- Holds the two flight batteries on top of a parcel drone. Crews change them between flights.
- Datum: middle of the deck's top face; front is +x.
- Deck: 188 mm wide, with two windows of 64 x 146 mm. Six screw heads, 5.7 mm wide and 1.65 mm high, stand at (±88, ±30) and (0, ±84) mm.
- Packs: 191 x 57 x 72 mm, 1.5 kg each, lying lengthwise at y = ±50 mm on 3 mm foam. Their leads come out at the front.
- A separate lid with 10 mm foam closes the top. A strap runs lengthwise round lid, packs and deck over each pack.
- Landing shock: about 14 g downward.
- Sun, dry weather, salt air.
- 20 a year.

The straps hold the packs down and the deck carries them. The box has mainly to keep them in place, so it can be thin. At 20 a year I print it, in ASA because it stands in the sun. It prints standing on its floor.

It is 200 x 180 x 85 mm with 1.35 mm walls, three beads, and a 1.6 mm floor. Over the deck's windows the floor spans 64 mm under the packs' foam, which is to be tested at 14 g. The front is open over 166 mm, so packs slide in and their leads come straight out; 7 mm returns stiffen the edges.

Guides 12 mm high leave 0.7 mm on either side of each pack, and stops at the back set its depth. Over the floor, 3 + 72 + 10 mm of foam and pack meet 83.4 mm of height, so the closed lid squeezes the foam by 1.6 mm. Six 6.4 mm holes drop over the deck's screw heads and locate the box without fasteners.

The model, in build123d:

```python
"""Top box."""

from functools import cache
from build123d import *

def four(x, y):
    return [(x, y), (-x, y), (-x, -y), (x, -y)]


DECK_POSTS = four(88, 30) + [(0, 84), (0, -84)]
BOX, BOX_WALL, BOX_FLOOR, BOX_RETURN = (200, 180, 85), 1.35, 1.6, 7  # walls of three beads
PACK, PACK_Y, PACK_GUIDE, PACK_PLAY = (191, 57, 72), 50, 12, 0.7  # 6S 12 Ah on its side


@cache
def make_top_box():
    length, width, height = BOX
    with BuildPart() as box:
        with BuildSketch():
            RectangleRounded(length, width, 3)
        extrude(amount=height)
        with BuildSketch(Plane.XY.offset(BOX_FLOOR)):
            RectangleRounded(length - 2 * BOX_WALL, width - 2 * BOX_WALL, 1.4)
            with Locations((length / 2, 0)):
                Rectangle(10, width - 2 * BOX_RETURN)  # the packs slide in here
        extrude(amount=height, mode=Mode.SUBTRACT)
        with BuildSketch(Plane.XY.offset(BOX_FLOOR)):  # guides and back stops
            with Locations([(0, s * PACK_Y + t * (PACK[1] / 2 + PACK_PLAY + BOX_WALL / 2)) for s in (-1, 1) for t in (-1, 1)]):
                Rectangle(length - 2 * BOX_WALL, BOX_WALL)
        extrude(amount=PACK_GUIDE)
        with BuildSketch(Plane.XY.offset(BOX_FLOOR)):
            with Locations([(-length / 2 + 1, s * PACK_Y + t * 15) for s in (-1, 1) for t in (-1, 1)]):
                Rectangle(length - PACK[0] - 1, BOX_WALL, align=(Align.MIN, Align.CENTER))
        extrude(amount=height - 20)
        with Locations(DECK_POSTS):
            Hole(3.2)  # the deck's screw heads locate the box
    return box.part


result = make_top_box()
```
